Outer link of a SCARA robot, which also houses its belts and cables. Datum: elbow axis, underside; x runs toward the tool.

Elbow reducer: 63 mm body through the floor, flange seated at height 8, eight M4 on a 71 mm circle; a motor adapter 58 mm square rises above it. The screws go on into the elbow housing under the floor, which a 4 mm dowel clocks at x = 50.
Lift unit, from below: round bosses of radius 32 at x = 290 and 28 at x = 240; M5 screws at x = 211 and 319, y = ±29; dowels at x = 220, y = ±30.
On top, at height 50: three bridges at x = 64, 174 and 240, with M4 screws at y = ±34.5. Belts run below and between them on pulleys up to 60 mm across. A 25 mm hose gland sits at x = -61. An M4 screw at x = 27, y = 35 holds the lug of the arm's earth bond.
A cover on a sponge gasket closes the deck's openings. Its M3 screws go into posts on the deck at x = 117 and 319, y = ±33.5, and into the deck itself at x = -68, y = ±35. Tongues on its rim enter the deck at x = 37, 105, 142, 205 and 270, on both sides.
On the floor: an idler housing at x = 119 with four M4 screws, and tube clips at x = 80 and 150. Through the floor: the user's 16 mm socket at x = 170 and two M8 x 0.75 air unions at x = 193, y = ±12.

Both ends are closed by bolted plates. The elbow carries 32 N·m. Water jets outside. 600 a year.

A long box with the same section throughout is an extrusion's job; milling it from solid would turn most of the bar into chips. I take a hollow 6063 profile, 94 by 51 mm, sawn to 413 mm, from x = -77 to 336. Facing the underside takes off 1 mm and leaves a height of 50 mm.

The room inside is 76 mm wide. The floor is 8.5 mm thick once the underside is faced, and the seats on it are faced down to 8 mm. The deck is 6 mm.

A window 61 mm wide runs along the deck to x = 322 for the pulleys, widened to 68 mm round the tool axis. The strips beside it carry the bridges.

An 80 mm opening at the elbow trims the side walls to 7 mm. Those two walls alone would carry 32 N·m at 32,000 / (2 × 7 × 42² / 6) = 8 MPa. The grooves along the outside leave 2 mm there locally, near mid-height, where bending stress is low.

CAD program (FreeCAD, mm):

```python
"""Second arm."""

import math
import FreeCAD as App
import Part
from FreeCAD import Vector

LINK_2 = 290
Z_ARM_2 = 347
Z_DECK = 397
Z_FLOOR = 355
PITCH = {2.5: 0.45, 3: 0.5, 4: 0.7, 5: 0.8, 6: 1, 8: 1.25}
CLEAR = {2.5: 2.9, 3: 3.4, 4: 4.5, 5: 5.5, 6: 6.6, 8: 9}  # ISO 273, medium
DRILL_POINT = 140
LEAD_IN = 0.5
DOWEL_D = 4


def circle_of(count, diameter, first=0):
    """Points evenly spaced on a bolt circle."""
    return [polar(diameter / 2, first + 360 * k / count) for k in range(count)]


def polar(radius, angle):
    return (radius * math.cos(math.radians(angle)), radius * math.sin(math.radians(angle)))


def corners(x, y):
    return [(i * x, j * y) for i, j in ((1, 1), (-1, 1), (-1, -1), (1, -1))]


def both_sides(*points):
    return [(x, side * y) for x, y in points for side in (1, -1)]


def about(x, points):
    return [(x + u, v) for u, v in points]


REAR_WALL = 4
USER_SOCKET_D = 16
SOCKET_FLAT = 1
UNION_D = 8
GLAND_D = 25
REDUCER_17 = dict(out=42, body=63, flange=79, pilot=48, centre=10, seat=25, back=33, bolts=(8, 4, 71), out_bolts=(6, 5, 27), plate=8)
HOUSING_DOWEL = (50, 0)  # clocks the elbow housing, and with it the elbow's zero, on the second arm
ARM_2_W, ARM_2_H, ARM_2_CORNER, ARM_2_REAR, ARM_2_FRONT = 94, Z_DECK - Z_ARM_2, 2.5, -77, 336
SIDE_SLOT_W = 5.5
SIDE_SLOT_DEPTH = 5
END_SCREWS = corners(41.5, 20.5)
ROOM_W, FLOOR_T, DECK_T = 76, Z_FLOOR - Z_ARM_2, 6
RELIEF_DEPTH = DECK_T + 2  # the deck's relief round the elbow adapter also takes out the room's upper corners
FLOOR_STOCK = 0.5
IDLER_PAD = (52, 58, 8)
RAW_FLOOR_T = FLOOR_T + FLOOR_STOCK
WINDOW_W, WINDOW_FRONT, WINDOW_R, ELBOW_WINDOW_D, PULLEY_WINDOW_D = 61, 322, 10, 80, 68
X_PANEL, PANEL, X_USER_SOCKET, ARM_UNIONS = 180, (48, 42, 8), 170, both_sides((193, 12))  # the floor is thinned for the user's outlets
X_CLIPS = (80, 150)
CLIP_Y = 24
CLIP_SCREWS = both_sides(*[(x, CLIP_Y) for x in X_CLIPS])
BOND_AT = (27, 35)
GLAND_X = -61
X_SPLINE, X_SCREW = LINK_2, LINK_2 - 50
CARRIER_BOSS = (32, 28)
CARRIER_SCREWS, CARRIER_DOWELS = both_sides((319, 29), (211, 29)), both_sides((220, 30))
BELT_PITCH = 3
BIG_TEETH = 60
SMALL_TEETH = 18
LIFT_TEETH = 44
SPLINE_BELT, ROLL_BELT, LIFT_BELT = 462, 234, 264  # stock lengths


def centres(belt, a, b):
    """The distance at which a belt of that length is taut on pulleys of a and b teeth."""
    free, step = belt - (a + b) * BELT_PITCH / 2, (a - b) * BELT_PITCH / math.pi
    return round((free + math.sqrt(free**2 - 2 * step**2)) / 4, 1)


X_IDLER = X_SPLINE - centres(SPLINE_BELT, BIG_TEETH, SMALL_TEETH)
X_ROLL_MOTOR = X_IDLER - centres(ROLL_BELT, BIG_TEETH, SMALL_TEETH)
X_LIFT_MOTOR = X_SCREW - centres(LIFT_BELT, LIFT_TEETH, LIFT_TEETH)
IDLER_SCREWS = corners(10, 19)
POST_Y = 33.5
BRIDGE_SCREW_Y = 34.5
MOTOR_BRIDGE_SCREWS = corners(14, BRIDGE_SCREW_Y)
STOP_BRIDGE_SCREWS = corners(10, BRIDGE_SCREW_Y)
FRONT_SCREWS, MIDDLE_SCREWS, EAR_SCREWS = both_sides((319, POST_Y)), both_sides((117, POST_Y)), both_sides((-68, 35))
RIBS = {37: (35, 39), **dict.fromkeys((105, 142, 205, 270), (33, 38))}
NOTCH, NOTCH_DEPTH, NOTCH_PLAY = (8, 10, 2), 4.5, 0.3  # in the deck, for the tongues on the cover's rim

X_AXIS, Z_AXIS = Vector(1, 0, 0), Vector(0, 0, 1)


def disc(diameter, low, high, points=((0, 0),)):
    return [Part.makeCylinder(diameter / 2, high - low, Vector(x, y, low)) for x, y in points]


def tapped(places, into, size, depth):
    """Tapped holes that start at the places and go in along into."""
    thread = size / 2
    drill = round(size - PITCH[size] + 0.001, 2 if size < 3 else 1) / 2
    end = depth + 2 * PITCH[size]
    tip = end + drill / math.tan(math.radians(DRILL_POINT / 2))
    profile = [(0, 0), (thread, 0), (thread, depth), (drill, depth), (drill, end), (0, tip), (0, 0)]
    cutter = Part.Face(Part.makePolygon([Vector(r, 0, z) for r, z in profile])).revolve(Vector(0, 0, 0), Z_AXIS, 360)
    turn = App.Rotation(Z_AXIS, into)
    return [cutter.transformed(App.Placement(place, turn).toMatrix()) for place in places]


def bolt_circle(bolts, turn=0.5):
    count, _, diameter = bolts
    return circle_of(count, diameter, turn * 360 / count)


def edges_along(shape, axis):
    return [e for e in shape.Edges if abs(e.tangentAt(e.FirstParameter).dot(axis)) > 0.9]


def rounded_rectangle(sizes, low, high, centres=((0, 0),)):
    length, width, radius = sizes
    blocks = []
    for x, y in centres:
        block = Part.makeBox(length, width, high - low, Vector(x - length / 2, y - width / 2, low))
        blocks.append(block.makeFillet(radius, edges_along(block, Z_AXIS)))
    return blocks


def d_hole(x, diameter, wall, play=0.1):
    """The hole that keeps a receptacle's barrel with its flat from turning."""
    barrel = Part.makeCylinder(diameter / 2 + play, wall, Vector(x, 0, 0))
    flat = diameter / 2 - SOCKET_FLAT + play
    return barrel.cut(Part.makeBox(diameter, diameter, wall, Vector(x - diameter / 2, -flat - diameter, 0)))


def wrap(x_a, r_a, x_b, r_b):
    """The outline that a taut band makes round two circles on the x axis; x_a lies ahead of x_b."""
    lean = 90 + math.degrees(math.asin((r_a - r_b) / (x_a - x_b)))
    (a_up, a_down), (b_up, b_down) = (
        [Vector(u, v, 0) for u, v in about(x, both_sides(polar(r, lean)))] for x, r in ((x_a, r_a), (x_b, r_b))
    )
    outline = [
        Part.Arc(a_down, Vector(x_a + r_a, 0, 0), a_up),
        Part.LineSegment(a_up, b_up),
        Part.Arc(b_up, Vector(x_b - r_b, 0, 0), b_down),
        Part.LineSegment(b_down, a_down),
    ]
    return Part.Face(Part.Wire([curve.toShape() for curve in outline]))


def arm_profile():
    """The second arm's section, run along its whole length."""
    length = ARM_2_FRONT - ARM_2_REAR
    body = Part.makeBox(length, ARM_2_W, ARM_2_H, Vector(ARM_2_REAR, -ARM_2_W / 2, 0))
    body = body.makeChamfer(ARM_2_CORNER, edges_along(body, X_AXIS))
    slots = [
        Part.makeBox(
            length, 2 * SIDE_SLOT_DEPTH, SIDE_SLOT_W,
            Vector(ARM_2_REAR, side * ARM_2_W / 2 - SIDE_SLOT_DEPTH, (ARM_2_H - SIDE_SLOT_W) / 2),
        )
        for side in (1, -1)
    ]
    room = Part.makeBox(length, ROOM_W, ARM_2_H - RAW_FLOOR_T - DECK_T, Vector(ARM_2_REAR, -ROOM_W / 2, RAW_FLOOR_T))
    room = room.makeFillet(1.5, edges_along(room, X_AXIS))
    return body.cut(slots + [room])


def carrier_boss(gap=0):
    return wrap(X_SPLINE, CARRIER_BOSS[0] + gap, X_SCREW, CARRIER_BOSS[1] + gap)


def harness_relief():
    """Squares the deck's window behind the elbow. The harness's plugs come up through the 11 mm behind the adapter,
    and their cables slide round its corners into the 9 mm at its sides"""
    relief = Part.makeBox(
        ELBOW_WINDOW_D / 2, ROOM_W, RELIEF_DEPTH, Vector(-ELBOW_WINDOW_D / 2, -ROOM_W / 2, ARM_2_H - RELIEF_DEPTH)
    )
    return relief.makeFillet(WINDOW_R, [e for e in edges_along(relief, Z_AXIS) if e.CenterOfMass.x < -1])


MOTOR_SLOTS = about(X_LIFT_MOTOR, MOTOR_BRIDGE_SCREWS) + about(X_ROLL_MOTOR, MOTOR_BRIDGE_SCREWS)
BRIDGE_SCREWS = MOTOR_SLOTS + about(X_SCREW, STOP_BRIDGE_SCREWS)
NOTCHES = both_sides(*[(x, outer + NOTCH_PLAY - NOTCH[1] / 2) for x, (_, outer) in RIBS.items()])

part = arm_profile()

# The deck's openings
window = Part.makeBox(WINDOW_FRONT, WINDOW_W, DECK_T, Vector(0, -WINDOW_W / 2, ARM_2_H - DECK_T))
window = window.makeFillet(WINDOW_R, [e for e in edges_along(window, Z_AXIS) if e.CenterOfMass.x > 1])
part = part.cut(window)
part = part.cut(disc(PULLEY_WINDOW_D, ARM_2_H - DECK_T, ARM_2_H, [(X_SPLINE, 0)]))  # the spline's belt passes its pulley's flange
part = part.cut(rounded_rectangle(NOTCH, ARM_2_H - NOTCH_DEPTH, ARM_2_H, NOTCHES))
part = part.cut(harness_relief()).removeSplitter()
part = part.cut(disc(ELBOW_WINDOW_D, FLOOR_T, ARM_2_H)).removeSplitter()

# The floor
body_r = REDUCER_17["body"] / 2
part = part.cut(disc(REDUCER_17["body"], 0, FLOOR_T))
part = part.cut(Part.makeCone(body_r, body_r + LEAD_IN, LEAD_IN, Vector(0, 0, FLOOR_T - LEAD_IN)))
part = part.cut(disc(CLEAR[4], 0, FLOOR_T, bolt_circle(REDUCER_17["bolts"])))
part = part.cut(carrier_boss(0.5).extrude(Vector(0, 0, RAW_FLOOR_T)))
part = part.cut(disc(5, 0, RAW_FLOOR_T, CARRIER_SCREWS))
part = part.cut(disc(DOWEL_D, 0, RAW_FLOOR_T, CARRIER_DOWELS + [HOUSING_DOWEL]))
part = part.cut(rounded_rectangle(IDLER_PAD, FLOOR_T, RAW_FLOOR_T, [(X_IDLER, 0)]))
part = part.cut(tapped([Vector(x, y, FLOOR_T) for x, y in about(X_IDLER, IDLER_SCREWS)], -Z_AXIS, 4, 5.3))
part = part.cut(rounded_rectangle(PANEL, REAR_WALL, RAW_FLOOR_T, [(X_PANEL, 0)]))
part = part.cut(d_hole(X_USER_SOCKET, USER_SOCKET_D, REAR_WALL))
part = part.cut(disc(UNION_D, 0, REAR_WALL, ARM_UNIONS))  # M8 x 0.75
part = part.cut(tapped([Vector(x, y, RAW_FLOOR_T) for x, y in CLIP_SCREWS], -Z_AXIS, 4, 5.3))

# The deck's screws and gland
part = part.cut(disc(4, ARM_2_H - DECK_T, ARM_2_H, BRIDGE_SCREWS + [BOND_AT]))
part = part.cut(disc(3, ARM_2_H - DECK_T, ARM_2_H, FRONT_SCREWS + MIDDLE_SCREWS + EAR_SCREWS))
part = part.cut(disc(GLAND_D, ARM_2_H - DECK_T, ARM_2_H, [(GLAND_X, 0)]))  # M25 x 1.5

for x, way in ((ARM_2_REAR, -1), (ARM_2_FRONT, 1)):
    part = part.cut(tapped([Vector(x, y, ARM_2_H / 2 + z) for y, z in END_SCREWS], Vector(-way, 0, 0), 3, 8))

result = part.removeSplitter()
Part.show(result)
```
